On the front of a 120 mm wide mast, a cross beam rides up and down on four guide blocks, and one plate must join beam and blocks. The datum is the middle of the beam, which is 60 mm high and lies against the plate's front. The blocks lie behind, 45 to each side, at 62 below and 13 above the datum. Each is 27 wide and 34 long, with four M3 threads 20 apart across and 15 along. The beam has slots for M5 at 15 above and below. Behind the plate a belt grip hangs on two M4 screws in the middle, 15 and 35 below. A 6 mm position magnet belongs at datum height, 64 to the right as seen from the front. Its switches stand 8 out from the mast's side there and end 3.5 behind the plate. A 2.4 kg head can stand 275 mm off centre on the beam. Build one.

Everything meets on two parallel faces, so a flat plate does the job: 5 mm 5052-H32, laser-cut, then countersunk and tapped.

The upper blocks sit right behind the beam, so their screws go in from the front and must end flush. All sixteen M3 holes are countersunk there, and 5 mm takes the heads.

The beam is held from behind, where the mast is in the way. I widen the upper 60 mm of the plate to 154 and put four 5.5 mm holes 68 mm from the middle. A 9.5 mm screw head then starts 63 mm out, 3 mm clear of the mast, and a key reaches it. On the magnet's side the heads pass in front of the switches, which reach 68 mm out. These must be button heads: 2.75 mm high, they clear the switches by 0.75 mm, where a 5 mm cap head would strike them. Below the beam the plate narrows to 120.

With the head at its end, 2.4 x 9.81 x 0.275 = 6.5 N m twists the plate in its own plane, where it is stiffest. Over the 75 mm between blocks that is 86 N. The belt grip gets two tapped M4 holes, and the magnet is glued into a 6.3 mm hole.

The part in FreeCAD (millimetres):

```python
"""Carriage plate, seen from the front: x to the right, y up from a point 770 below the middle of the beam. The front face is at z = 5."""

import FreeCAD as App
import Part
from FreeCAD import Vector

SIDES = (-1, 1)
CLEAR = {2.5: 2.7, 3: 3.4, 4: 4.5, 5: 5.5, 6: 6.6, 8: 9}  # ISO 273
SUNK_HEAD = {3: (6.7, 2), 4: (9, 2.5), 5: (11.2, 3)}  # ISO 10642: across, key
MAGNET_SEAT = 6.3
PROFILE = 30
BLOCK_HOLES = (15, 20)
MAST_W = 120
UPRIGHT_X = (MAST_W - PROFILE) / 2
MAST_PLATE_T = 5
REED = 8
MAGNET_X = (MAST_W + REED) / 2
CARRIAGE_BLOCK_ZS, CARRIAGE_W, CARRIAGE_BOTTOM, BEAM_SCREW_X = (708, 783), 154, 688, 68
GRIP_Z = 745
GRIP_SCREW_PITCH = 20
BEAM_H = 60
BEAM_Z = 770


def corners(width, length, about=(0, 0)):
    return [(about[0] + a * width / 2, about[1] + b * length / 2) for a in SIDES for b in SIDES]


def rounded(points, radius, thickness):
    outline = [Vector(x, y, 0) for x, y in points]
    blank = Part.Face(Part.makePolygon(outline + outline[:1])).extrude(Vector(0, 0, thickness))
    upright = [e for e in blank.Edges if e.BoundBox.ZLength > thickness / 2]
    return blank.makeFillet(radius, upright)


def pierce(points, d):
    return [Part.makeCylinder(d / 2, MAST_PLATE_T + 2, Vector(x, y, -1)) for x, y in points]


def sink(points, z, d):
    """Countersunk holes for ISO 10642 screws, from the face at z."""
    head = SUNK_HEAD[d][0] / 2
    cones = [Part.makeCone(head, 0, head, Vector(x, y, z), Vector(0, 0, -1)) for x, y in points]
    return pierce(points, CLEAR[d]) + cones


def block_screws(zs):
    return [p for s in SIDES for z in zs for p in corners(*BLOCK_HOLES[::-1], (s * UPRIGHT_X, z))]


top, waist = BEAM_Z + BEAM_H / 2, BEAM_Z - BEAM_H / 2
edge = [(MAST_W / 2, CARRIAGE_BOTTOM), (MAST_W / 2, waist), (CARRIAGE_W / 2, waist), (CARRIAGE_W / 2, top)]
plate = rounded([*edge, *[(-x, z) for x, z in reversed(edge)]], 4, MAST_PLATE_T)

holes = pierce(corners(2 * BEAM_SCREW_X, PROFILE, (0, BEAM_Z)), CLEAR[5])
holes += pierce([(0, GRIP_Z + s * GRIP_SCREW_PITCH / 2) for s in SIDES], 4)
holes += pierce([(MAGNET_X, BEAM_Z)], MAGNET_SEAT)
holes += sink(block_screws(CARRIAGE_BLOCK_ZS), MAST_PLATE_T, 3)

result = plate.cut(holes)
Part.show(result)
```
